This is the inner segment of a robot's little finger. Datum: knuckle axis; y to the back, z to the tip.
- Knuckle: 4 mm axle, fixed in this part. Fixed cheeks stand 11.5 mm apart, 15.6 mm over all.
- A steel barrel, 7.4 mm wide and 7.1 mm in radius, sits midway on the axle. It drives through a 2.48 mm pin at y -4.5, z 0, with up to 2.5 N m.
- Open stop: the cheeks' edge from (0, 7.85) to (3.4, 9.3).
- Middle joint: 3 mm pin at (1.2, 35), fixed here. The outer segment's hub is 10.4 mm wide and 3.9 mm in radius; its stop face runs through (6.3, 36.5) and (7.7, 35.7).
- A return spring of 0.5 mm wire, coiled round that pin, opens the joint with up to 17 N mm. Its leg, at x -3.1 and y 3.3, ends at z 28.2 and presses this part towards the back.
- A 2 mm link and a 0.5 mm wire pass inside, from (4.3, 7.2) to (-3.3, 40.9).
- A rubber pad covers the palm side.
- Knock: 100 N on the fingertip pad at z 68.
- Width up to 17 mm. 200 a year, indoors.

Everything passes through this segment, so it is an open channel milled from the pad's side in 6061-T6 and anodised; the pad closes it.

At the knuckle two rings, 11.2 mm over all, straddle the barrel. Each is 1.8 mm thick. The drive pin's 2.5 N m at 4.5 mm is 556 N, or 75 MPa on the 1.5 mm of each ring inside its lead-in. The pin's holes are 2.53 mm, so small spacing errors between barrel and rings don't bind.

The heel is flat and lies on the cheeks when the finger is open. The knock presses it with 100 × 68 / 5 = 1360 N on about 11 mm², 124 MPa, well under the alloy's yield. At the far end an 8 mm wide land stops the outer segment.

The link channel is 4.2 mm wide, for the link with the wire beside it. The hub's pocket is 10.6 mm wide, with 0.1 mm a side. The joint pin is pressed into a 2.99 mm hole. A raised core, 11.2 mm wide, keys the pad.

CAD program (FreeCAD, mm):

```python
"""Finger inner shell short."""

import math
import FreeCAD as App
import Part
from FreeCAD import Vector

PRESS = 0.01
SIDE_PLAY = 0.1
JOINT_PIN = 3
AXLE = 4
LEAD_IN = 0.3
DRIVE_HOLE = 2.53
BEVEL = 0.4  # on the rims of barrels, rings and cheeks, which it leads into their forks
SIZES = {"short": 35, "medium": 40, "long": 44}
JOINT_BACK = 1.2
ANCHOR = (4.3, 7.2)
BARREL_R = 7.1
BARREL_W = 7.4
RING_W = 11.2
CHEEK_R = 7.2
RELIEF_R, LOBE_R, DRIVE_PIN_R = 7.6, 2.3, 4.5
INNER_W, INNER_FRONT, INNER_BACK, CORE_FRONT, LINK_SLOT = 15.2, -6.6, 8.2, -4.2, 4.2
EAR_R = 3.4
HUB_R = 3.9
HUB_W = 10.4
PIN_SINK = 4.6
TIP_FACE, LAND_W, LAND_Y = ((2.3, 3), (9, -0.6)), 8, (5.1, 6.5)  # an open finger's outer segment lies with this face on a land inside the seam
LAND_DEEP = 1  # how far down the land reaches
FORK_END, CHANNEL_FLOOR, POCKET_L = 10.3, 6.2, 10
SPRING_WIRE = 0.5
SPRING_D = 4.2
HUB_END = 5.4


def polar(radius, angle, centre=(0, 0)):
    return (centre[0] + radius * math.cos(math.radians(angle)), centre[1] + radius * math.sin(math.radians(angle)))


def across(points, width):
    """A side outline as a body that wide, centred on the digit."""
    corners = [Vector(-width / 2, y, z) for y, z in points]
    return Part.Face(Part.makePolygon(corners + corners[:1])).extrude(Vector(width, 0, 0))


def cross_hole(d, at, length=40):
    return Part.makeCylinder(d / 2, length, Vector(-length / 2, *at), Vector(1, 0, 0))


def sinks(d, at, width):
    """90 degree countersinks of that diameter in both sides of a piece that wide."""
    return [Part.makeCone(d / 2 + 0.5, 0, d / 2 + 0.5, Vector(way * (width / 2 + 0.5), *at), Vector(-way, 0, 0)) for way in (1, -1)]


def pin_seat(d, at, width):
    """A hole across a piece that wide, with a lead-in at each mouth."""
    return [cross_hole(d, at), *sinks(d + 2 * LEAD_IN, at, width)]


def drum(radius, width):
    body = cross_hole(2 * radius, (0, 0), width)
    return body.makeChamfer(BEVEL, [e for e in body.Edges if isinstance(e.Curve, Part.Circle)])


def between(rows, z):
    """The row at height z, on curves that pass through the given rows and never overshoot them."""
    rates = [[(v - u) / (b[0] - a[0]) for u, v in zip(a, b)] for a, b in zip(rows, rows[1:])]
    slopes = [rates[0], *([2 * p * q / (p + q) if p * q > 0 else 0 for p, q in zip(a, b)] for a, b in zip(rates, rates[1:])), rates[-1]]
    k = max(i for i in range(len(rows) - 1) if i == 0 or rows[i][0] <= z)
    h = rows[k + 1][0] - rows[k][0]
    t = (z - rows[k][0]) / h
    return [(1 + 2 * t) * (1 - t) ** 2 * a + t * (1 - t) ** 2 * h * p + t * t * (3 - 2 * t) * b + t * t * (t - 1) * h * q for a, b, p, q in zip(rows[k], rows[k + 1], slopes[k], slopes[k + 1])]


def full(angle, n):
    """A point of the unit superellipse."""
    c, s = math.cos(angle), math.sin(angle)
    size = (abs(c) ** n + abs(s) ** n) ** (-1 / n)
    return c * size, s * size


def digit_skin(rows, count=24):
    """A finger segment lofted through its rows; the loft closes on itself on the pad side."""
    wires = []
    for i in range(count):
        z = rows[0][0] + (rows[-1][0] - rows[0][0]) * i / (count - 1)
        _, half, front, back, n = between(rows, z)
        ring = [full(-math.pi / 2 + k * math.pi / 10, n) for k in range(20)]
        points = [Vector(half * c, (front + back) / 2 + (back - front) / 2 * s, z) for c, s in ring]
        curve = Part.BSplineCurve()
        curve.interpolate(Points=points, PeriodicFlag=True, Parameters=[float(k) for k in range(21)])
        wires.append(Part.Wire([curve.toShape()]))
    return Part.makeLoft(wires, True, False, False, 8)


def finger_heel():
    """The flat top of a knuckle's cheeks. The open finger lies on it, which is its zero and takes a knock off the screw: 100 N on this finger's pad press it with 124 MPa."""
    normal = math.atan2(ANCHOR[1], ANCHOR[0]) + math.acos((CHEEK_R - LOBE_R) / math.hypot(*ANCHOR))
    return (0, CHEEK_R / math.sin(normal)), polar(LOBE_R, math.degrees(normal), ANCHOR)


def on_land(y, length, below=0):
    """The point of the land on an inner shell's end that meets the outer shell's face."""
    (y0, z0), (y1, z1) = TIP_FACE
    return JOINT_BACK + y, length + z0 + (z1 - z0) * (y - y0) / (y1 - y0) - below


def inner_side(length):
    """An inner segment's side outlines as bodies: the whole, and what of it the pad takes."""
    whole = across([(-8, 6.6), (-2.6, 6.9), *finger_heel(), (6.2, 12.6), (10, 15), (10, length - 1), (JOINT_BACK + 2.2, length + 2.5), (JOINT_BACK - 3.2, length + 0.9), (-2.9, length - 5.6), (-8, length - 5.2)], 30)
    whole = whole.fuse(cross_hole(2 * EAR_R, (JOINT_BACK, length), 30)).removeSplitter()
    whole = whole.cut(cross_hole(2 * RELIEF_R, (0, 0)))
    pad = across([(-0.7, 4), (3.4, length - 10), (-2.9, length - 5.6), (-2.9, length), (-14, length), (-14, 4)], 30)
    corner = Vector(0, 3.4, length - 10)
    pad = pad.makeFillet(4, [e for e in pad.Edges if e.CenterOfMass.distanceToPoint(corner) < 1e-3])
    return whole, pad


def inner_rows(length):
    half, front, back = INNER_W / 2, INNER_FRONT, INNER_BACK
    return [(4, half + 0.1, front - 0.2, back - 0.4, 3.2), (length - 12, half, front, back, 3), (length + 5, half, front + 0.4, back + 0.1, 3)]


def inner_core(length):
    """The raised middle of an inner shell, which keys its pad."""
    end = length - 12.5
    return across([(CORE_FRONT, 2), (5, 2), (5, end), (CORE_FRONT, end)], RING_W)


def inner_slots(length):
    """Each: width, z of its open end and of its closed end, radius there, y of its floor."""
    hub = HUB_W + 2 * SIDE_PLAY
    return {"fork": (BARREL_W + 2 * SIDE_PLAY, -12, FORK_END, 2, BARREL_R + 0.3),  # for the barrel
            "ledge for the spring": (hub, length + 12, length - POCKET_L, 2.5, JOINT_BACK + SPRING_D / 2 + SPRING_WIRE / 2),
            "hub pocket": (hub, length + 12, length - HUB_END, 2, JOINT_BACK + HUB_R + 0.4),
            "link channel": (LINK_SLOT, 2, length - 2, 2, CHANNEL_FLOOR)}  # also takes the sensor's lead


def slot_body(width, start, end, radius, floor, deep=20):
    """A slot from its floor towards the palm side, rounded at its closed end."""
    body = Part.makeBox(width, deep, abs(end - start), Vector(-width / 2, floor - deep, min(start, end)))
    corners = [e for e in body.Edges if abs(e.CenterOfMass.z - end) < 1e-3 and abs(e.CenterOfMass.y - (floor - deep / 2)) < 1e-3]
    return body.makeFillet(radius, corners)


length = SIZES["short"]

whole, pad = inner_side(length)
joint = (JOINT_BACK, length)
front, back = CORE_FRONT, 2.4

shell = digit_skin(inner_rows(length), count=8)
shell = shell.cut(pad.cut(inner_core(length)))
shell = shell.common(whole)

# ring on its arm
arm = across([(front, 0), (back, 0), (back, 12.5), (front, 12.5)], RING_W)
shell = shell.fuse([drum(BARREL_R, RING_W), arm]).removeSplitter()

# land that stops the outer segment and takes a knock off the link, bevelled to clear the corner at its hub
land = across([*(on_land(y, length) for y in LAND_Y), *(on_land(y, length, LAND_DEEP) for y in (LAND_Y[1], LAND_Y[0] - 1.2))], LAND_W)
shell = shell.fuse(land).removeSplitter()

for slot in inner_slots(length).values():
    shell = shell.cut(slot_body(*slot))

holes = [*pin_seat(AXLE - PRESS, (0, 0), RING_W), *pin_seat(DRIVE_HOLE, (-DRIVE_PIN_R, 0), RING_W), cross_hole(JOINT_PIN - PRESS, joint)]
for hole in holes + sinks(PIN_SINK, joint, INNER_W):
    shell = shell.cut(hole)

result = shell.removeSplitter()
Part.show(result)
```
